- Keeps a cartridge heater in its bore inside the terminal box of a glue gun, and protects its mains leads at the exit.
- Datum: centre of the 3 mm sensor stem that passes through; x along the gun, y up.
- Below: a silicone gasket, 1.5 mm thick, to be pressed to 1.3 mm against steel blocks.
- Heater: 6.5 mm in diameter, leads leaving at (0, -5.8), slanted 15° upward; its sheath reaches 125 °C.
- M3 threads in the blocks at (0, 7), (17, 0.5) and (35, 7). The middle screw also holds a ceramic terminal.
- An earth spacer, 8 mm in diameter and 5 mm high, stands on the block at (29.5, 0.5).
- Room: box walls at y -10 and 11; a thermal switch ends at x -6.5; free to x 55.
- 230 V inside the box. 400 a year.

Next to a 125 °C heater and bare mains terminals the plate must insulate and not soften, which rules out common thermoplastics. Phenolic laminate does both and can be drilled and milled from sheet, with no mould to pay for at 400 a year.

The lead hole is 5 mm. It is smaller than the 6.5 mm heater, so its rim holds the heater back while both leads pass through insulation and not over a steel edge. The leads would chafe on square edges where they bend over them, so both edges of the hole are rounded to 0.5 mm. This widens it to 6 mm at the plate's faces, still less than the heater.

At 44 x 20.4 mm the plate fills the box's width with 0.3 mm to spare at each side, so it presses the gasket over nearly the whole width of the floor. Lengthwise it ends at x 38.5, though the room runs on to 55. It is 3 mm thick. Two screws at its upper edge and the terminal's own screw hold it down.

The sensor has a 3.5 mm hole. The earth spacer has one of 8.5 mm, so the earth screw clamps metal on metal and does not depend on the laminate.

The model, in FreeCAD:

```python
"""Heater retainer.

x runs along the gun from the plate's front end, y down from the middle of its width, z away from the gasket.
The sensor's centre, from which the brief measures, is at (5.5, 0.5) here.
Places such as HEATER are (distance along the gun, height over the plate's middle); the plate's front end is at RETAINER_Y.
"""

import math
import FreeCAD as App
import Part
from FreeCAD import Vector

M3_HOLE = 3.4
GASKET_FITTED = 1.3
HEATER = (37, -7)
HEATER_SLANT = 15
SENSOR = (37, -0.5)
SENSOR_D = 3
RETAINER_Y, RETAINER_L, RETAINER_W, RETAINER_T, RETAINER_R, LEAD_HOLE = 31.5, 44, 20.4, 3, 2, 5
LEAD_EDGE_R = 0.5  # the leads bend over the edges of their hole
RETAINER_SCREWS = [(37, 6.5), (72, 6.5)]
EARTH = (66.5, 0)
EARTH_SPACER_D = 8
TERMINAL = (54, 0)
RETAINER_TOP = GASKET_FITTED + RETAINER_T


def lead_at(height):
    """Where the heater's slanted axis stands at that height off the steel blocks."""
    return (HEATER[0], HEATER[1] + height * math.tan(math.radians(HEATER_SLANT)))


def floor_holes(origin_y, lead_height, *more):
    """What passes both gasket and retainer, and more: (x, y, diameter) on a sheet that lies over the steel blocks, its x along the gun from origin_y and its y down."""
    passing = [(lead_at(lead_height), LEAD_HOLE), (SENSOR, SENSOR_D + 0.5), (EARTH, EARTH_SPACER_D + 0.5), *[(at, M3_HOLE) for at in (TERMINAL, *RETAINER_SCREWS)], *more]
    return [(y - origin_y, -z, d) for (y, z), d in passing]


RETAINER_HOLES = floor_holes(RETAINER_Y, RETAINER_TOP - RETAINER_T / 2)
length = RETAINER_L
width = RETAINER_W
corner = RETAINER_R
thickness = RETAINER_T
round_holes = RETAINER_HOLES

part = Part.makeBox(length, width, thickness, Vector(0, -width / 2, 0))
part = part.makeFillet(corner, [e for e in part.Edges if abs(e.BoundBox.ZLength - thickness) < 0.01])
for x, y, d in round_holes:
    part = part.cut(Part.makeCylinder(d / 2, thickness + 2, Vector(x, y, -1)))

# Both edges of the lead hole, the only one of its diameter
lead_edges = [e for e in part.Edges if isinstance(e.Curve, Part.Circle) and abs(e.Curve.Radius - LEAD_HOLE / 2) < 0.01]
part = part.makeFillet(LEAD_EDGE_R, lead_edges)

result = part
Part.show(result)
```
